Fat runs down the sloping deck of our gas kebab grill, and the spit's drive lies right under it. Where the spit's fixed housing comes up through the deck we need a dam that keeps the fat out.

Datum: centre of the hole, on the deck's top face.
- Deck: 1.5 mm stainless sheet, falling 3° toward the front, with a 66 mm hole for the housing.
- Housing: 62 mm diameter, exactly upright, doesn't turn.
- The deck may end up 1.5 mm off centre to the housing in any direction.
- A rubber V-ring sits on the housing. Its lip points down and needs a flat, level face that reaches out to at least 77 mm diameter. The ring can be pushed to any height.

Expect hot fat a few millimetres deep, and washing every night. There must be no crevice at the deck. We build 300 a year.

The dam has to meet a 3° slope at its foot and offer a level face at its top. A short length of 304 tube does both: one end sawn on a 3° mitre, the other faced square to the axis. It needs no tooling, and it can be seal-welded to the deck all round.

The bore is 66 mm, which leaves 2 mm round the 62 mm housing, so the two don't touch when the deck lies 1.5 mm off centre. The outside is 80 mm, so even then the face reaches out to the 77 mm that the V-ring asks for. The 7 mm wall between them is the sealing face, so a thin tube wouldn't do.

The top lies 9 mm above the deck at the hole's centre. Over a 40 mm radius the slope takes or adds 40 × tan 3° = 2.1 mm, so the collar stands 6.9 mm high on the uphill side, where the fat arrives, and 11.1 mm on the downhill side.

The model, in build123d:

```python
"""Deck collar. Stands upright on the sloping deck, and the V-ring's lip rests on its faced top."""

from build123d import *

Z = Vector(0, 0, 1)
DECK_FALL = 3
COLLAR_D = 80
COLLAR_WALL = 7
COLLAR_H = 9


def outline(points):
    """A closed sketch; a third number rounds that corner."""
    with BuildSketch() as s:
        Polygon(*[tuple(p)[:2] for p in points], align=None)
        for u, v, r in (p for p in points if isinstance(p, tuple) and len(p) == 3):
            fillet(s.vertices().sort_by_distance((u, v, 0))[0], r)
    return s.sketch


def box_corners(u0, u1, v0, v1, r=0):
    return [(u, v, r) if r else (u, v) for u, v in ((u0, v0), (u1, v0), (u1, v1), (u0, v1))]


def turned(points, mode=Mode.ADD):
    """Revolves (radius, z) about z."""
    revolve(Plane.XZ * outline(points), Axis.Z, mode=mode)


with BuildPart() as p:
    turned(box_corners(COLLAR_D / 2 - COLLAR_WALL, COLLAR_D / 2, -COLLAR_H, COLLAR_H))
    split(bisect_by=Plane((0, 0, 0), z_dir=Z.rotate(Axis.Y, -DECK_FALL)), keep=Keep.TOP)

result = p.part
```
